This is the lower of two hub plates, 40 mm apart, in a six-rotor spraying drone (300 a year, wet with pesticide). From the hub's centre, +Y rearward, in mm, it joins six arm clamps at 60° steps from +X, each by five M4 bolts (one at radius 128, four at ±20 along and ±22 across from it); four leg sockets, 42 x 32 blocks centred at (±122.7, ±70), by M4 screws at x ±106.7 and ±138.7, y ±58.5 and ±81.5; a circuit board at (±49, ±23), M3; lead clips at (±80, 21.5), (±33.1, 71.4), (±72.5, −63.5), M4; a cover at (±40, ±75), M3; hose manifolds at ±(135, −11) and ±(157, 11), M3; four 6.5 mm leads at (±17, −130), (±9, −100); and a loom with a 16 mm wide plug at (−92, 36). Each arm pulls 2.5 kN in the plate's plane, and landing pushes 550 N up at a socket.

One flat sheet with some seventy holes suits laser cutting, and a new hole needs no tool. I use 2 mm 6061, anodised against the spray. Across a clamp's two bolt holes about 41 mm of width remains, so 2.5 kN gives 30 MPa.

The outline follows the six arms, with flat front and rear edges. Alone it would leave the centres of the outermost leg screws only 1 mm inside the edge, so an ear, 2 mm larger all round than the socket, backs each one.

The clamps' and board's holes are sized for self-clinching nuts, and the clips' for pressed-in standoffs, so those screws go in from above with no spanner below. The leg screws pass clearance holes. Leads get 12 mm holes for grommets; the loom's hole is 20 mm, so its plug passes before a slit grommet closes round the cable. There is also a 55 mm window near the rear. Its edge passes 7.4 mm from the centres of two clamp nuts, at (±34.9, 104.5), and an M4 self-clinching nut needs about 6.9 mm, or the sheet bulges into the window and the nut can spin. A 60 mm window would leave only 5 mm.

The model, in CadQuery:

```python
"""Lower plate. With an ear over each leg socket."""

import math
import cadquery as cq

ARMS = 6
ARM_Z = 540  # height of the arms' axes
CLEARANCE = {3: 3.4, 4: 4.5}  # screw holes, ISO 273 medium
PLATE_T = 2
CLAMP_R = 128
CLAMP_HALF = 20
CLAMP_BOLT_X, CLAMP_BOLT_Y = 20, 22
CLAMP_BOLTS = [(i * CLAMP_BOLT_X, j * CLAMP_BOLT_Y) for i in (-1, 1) for j in (-1, 1)]
PLATE_OUT = CLAMP_HALF + PLATE_T  # outer faces of the hub plates
PLATE_INSET = 12
PLATE_CORNER = 6
PLATE_WINDOW_D, PLATE_WINDOW_Y, PLATE_EAR = 55, 105, 2  # the window's edge keeps 7.4 from the centres of the nearest clamp nuts, which need 6.9
CLINCH = {3: (4.2, 6.3, 1.5), 4: (5.4, 7.9, 2)}  # shank, body and height of a self-clinching nut
HUB_APOTHEM = 174
HUB_PANEL = 156
TUB_POSTS = [(i * 40, j * 75) for i in (-1, 1) for j in (-1, 1)]
GROMMET_HOLE = 12
HARNESS_HOLE = 20
MAIN_LEADS = [(-17, -130), (17, -130)]
LINK_LEADS = [(-9, -100), (9, -100)]
LOOM_HOLE = (-92, 36)
GROMMETS = MAIN_LEADS + LINK_LEADS
BOARD_SCREWS = [(i * 49, j * 23) for i in (-1, 1) for j in (-1, 1)]
ARM_SIDE = (1, 1, -1, -1, -1, 1)  # right or left
LEAD_CLIPS = [(80, 9.5, 0, 1), (30, 83, 15, -1), (64, -55, -135, 1)]  # for arms 1, 2 and 6: place, the leads' heading, and the hand on which the screw lies
ARM_CLIPS = (0, 1, 1, 0, 2, 2)
P_CLIP_SCREW = 12
STANDOFF_D = 7.1
SKID_X = 313
SLEEVE_D = 34
SKID_Z = SLEEVE_D / 2
LEG_Y, LEG_LEAN = 70, 21
LEG_SIN, LEG_COS = math.sin(math.radians(LEG_LEAN)), math.cos(math.radians(LEG_LEAN))
LEG_TOP = (ARM_Z - PLATE_OUT - SKID_Z) / LEG_COS
SOCKET_X = SKID_X - LEG_TOP * LEG_SIN
SOCKET_IN, SOCKET_OUT, SOCKET_WIDE, SOCKET_CORNER = -19, 23, 32, 5
SOCKET_SCREWS = [(x, j * 11.5) for x in (-14, 18) for j in (-1, 1)]
MANIFOLD_X = 146
MANIFOLD_SCREWS = [(-11, -11), (11, 11)]


def ring_of(radius, count=4, start=45):
    turns = [math.radians(start + 360 * k / count) for k in range(count)]
    return [(radius * math.cos(t), radius * math.sin(t)) for t in turns]


def hub_plan(inset):
    """Twelve sides, with the front and rear ones set back between the arms."""
    apothem, panel, side = HUB_APOTHEM - inset, HUB_PANEL - inset, HUB_APOTHEM * math.tan(math.radians(15)) - inset
    sin, cos = math.sin(math.radians(60)), math.cos(math.radians(60))
    quarter = ring_of(apothem / math.cos(math.radians(15)), 12, 15)[:2] + [(apothem * cos - side * sin, apothem * sin + side * cos), ((panel * cos - side) / sin, panel)]
    half = [(x, -y) for x, y in quarter[::-1]] + quarter
    return half + [(-x, -y) for x, y in half]


def round_hub(spots, radius):
    turns = [math.radians(360 / ARMS * k) for k in range(ARMS)]
    return [
        ((radius + x) * math.cos(t) - y * math.sin(t), (radius + x) * math.sin(t) + y * math.cos(t))
        for t in turns
        for x, y in spots
    ]


def clip_screw(side, x, y, way, hand):
    turn = math.radians(90 + side * (way - 90 + 90 * hand))  # toward the clip's screw
    return (side * x + P_CLIP_SCREW * math.cos(turn), y + P_CLIP_SCREW * math.sin(turn))


ROOT_BOLTS = round_hub([(0, 0)] + CLAMP_BOLTS, CLAMP_R)
LEG_SCREWS = [(i * (SOCKET_X + x), j * LEG_Y + y) for i in (1, -1) for j in (-1, 1) for x, y in SOCKET_SCREWS]
LEG_SEATS = [(i * (SOCKET_X + (SOCKET_IN + SOCKET_OUT) / 2), j * LEG_Y) for i in (1, -1) for j in (-1, 1)]  # middles of the sockets
MANIFOLD_HOLES = [(i * MANIFOLD_X + x, y) for i in (1, -1) for x, y in MANIFOLD_SCREWS]
CLIP_SCREWS = [clip_screw(side, *LEAD_CLIPS[n]) for side, n in zip(ARM_SIDE, ARM_CLIPS)]

ears = (
    cq.Workplane("XY")
    .pushPoints(LEG_SEATS)
    .rect(SOCKET_OUT - SOCKET_IN + 2 * PLATE_EAR, SOCKET_WIDE + 2 * PLATE_EAR)
    .extrude(PLATE_T)
    .edges("|Z")
    .fillet(SOCKET_CORNER + PLATE_EAR)
)

plate = (
    cq.Workplane("XY")
    .polyline(hub_plan(PLATE_INSET))
    .close()
    .extrude(PLATE_T)
    .edges("|Z")
    .fillet(PLATE_CORNER)
    .union(ears)
)

result = (
    plate.faces(">Z")
    .workplane(origin=(0, 0, 0))
    .pushPoints(ROOT_BOLTS)
    .hole(CLINCH[4][0])
    .pushPoints(BOARD_SCREWS)
    .hole(CLINCH[3][0])
    .pushPoints(CLIP_SCREWS)
    .hole(STANDOFF_D)
    .pushPoints(LEG_SCREWS)
    .hole(CLEARANCE[4])
    .pushPoints(TUB_POSTS + MANIFOLD_HOLES)
    .hole(CLEARANCE[3])
    .pushPoints(GROMMETS)
    .hole(GROMMET_HOLE)
    .pushPoints([LOOM_HOLE])
    .hole(HARNESS_HOLE)
    .pushPoints([(0, PLATE_WINDOW_Y)])
    .hole(PLATE_WINDOW_D)
)
```
